In a street sweeper, a spinning broom carries litter up its front side and over its top. This part is the wall that guides the litter into the hopper's mouth.

Datum: x from the centre, y rearward, z up from the road, in mm.
- Side walls: inner faces at x = ±306, steel.
- Rear bulkhead: front face at y = 733; the mouth's upper edge is at z = 386.
- Broom: 254 across with a core of 127. Its axis is at (y 565, z 127) when new, (544, 98) when worn out and (591, 187) when raised.
- A 66 mm can must pass between core and wall.
- A hinged flap hangs in front, its top edge at z = 165. It sweeps back to y = 403; below z = 124 its fixings reach y = 410. To let in large litter it swings 80 degrees forward, which brings its top edge down to about (y 393, z 128).
- Deck above: underside at z = 412.
- Litter strikes at up to 8 m/s, wet and gritty.
- 200 a year.

The wall has to turn litter from straight up to level without a ledge. One 4 mm sheet of S235, laser-cut and bent, does it with three folds of about 32, 34 and 27 degrees, each with an inside radius of 8 mm.

The upright part has its working face at y = 409. That leaves 92 mm to a new broom's core and 72 mm to a worn one's, so the can passes. Its front face at y = 405 clears the flap's sweep by 2 mm. The foot stops at z = 128, just above the flap's fixings, yet laps 37 mm behind the flap while that hangs shut, so litter cannot fly out between them. With the flap open the lap is gone and a gap of 12 mm is left. Small stones can then fly through it against the deck, and fall back ahead of the broom. A longer foot cannot close the gap, for it would strike the fixings of the shut flap.

The top falls gently to meet the bulkhead at the mouth's upper edge. The sheet is 612 mm wide and fills the space between the side walls, to which it is welded.

CAD program (OpenSCAD, mm):

```openscad
// Shroud.
// The roller carries litter up along this wall, which turns it over and into the hopper's mouth. Its foot laps behind the flap.

$fn = 96;

DECK_T = 12;
CHEEK_OUT = 318;
BULKHEAD_T = 8;
CHEEK_X = CHEEK_OUT - DECK_T;
BULKHEAD_Y = 741;
MOUTH = [[-231, 231], [280, 386]];
SHROUD_LINE = [[409, 128], [409, 262], [468, 356], [560, 396], [BULKHEAD_Y - BULKHEAD_T, MOUTH[1][1]]];
SHROUD_T = 4;

function unit(angle) = [cos(angle), sin(angle)];

// The section of a bent sheet. The points run along one face, and the metal lies to their left.
// Every bend turns right, with the given radius on its inside.
module folded(points, thickness, radius) {
    last = len(points) - 1;
    normals = [for (i = [0 : last - 1])
        let (d = points[i + 1] - points[i]) atan2(d[1], d[0]) + 90];

    // One face of the sheet, t to the left of the points
    function face(t) = [
        points[0] + t * unit(normals[0]),
        for (i = [1 : last - 1])
            let (
                a = normals[i - 1],
                b = normals[i],
                centre = points[i] - (unit(a) + unit(b)) * radius / (1 + cos(a - b)),
                steps = ceil(abs(b - a) * $fn / 360)
            )
            for (k = [0 : steps])
                centre + (radius + t) * unit(a + (b - a) * k / steps),
        points[last] + t * unit(normals[last - 1])
    ];

    near = face(0);
    far = face(thickness);
    polygon(concat(near, [for (i = [len(far) - 1 : -1 : 0]) far[i]]));
}

module shroud() {
    start = SHROUD_LINE[3];
    end = SHROUD_LINE[4];
    back = SHROUD_T * (start[1] - end[1]) / norm(end - start);  // its upper edge meets the bulkhead
    rotate([90, 0, 90])
        linear_extrude(height = 2 * CHEEK_X, center = true)
            folded([for (i = [0 : 3]) SHROUD_LINE[i], end - [back, 0]], SHROUD_T, 8);
}

shroud();
```
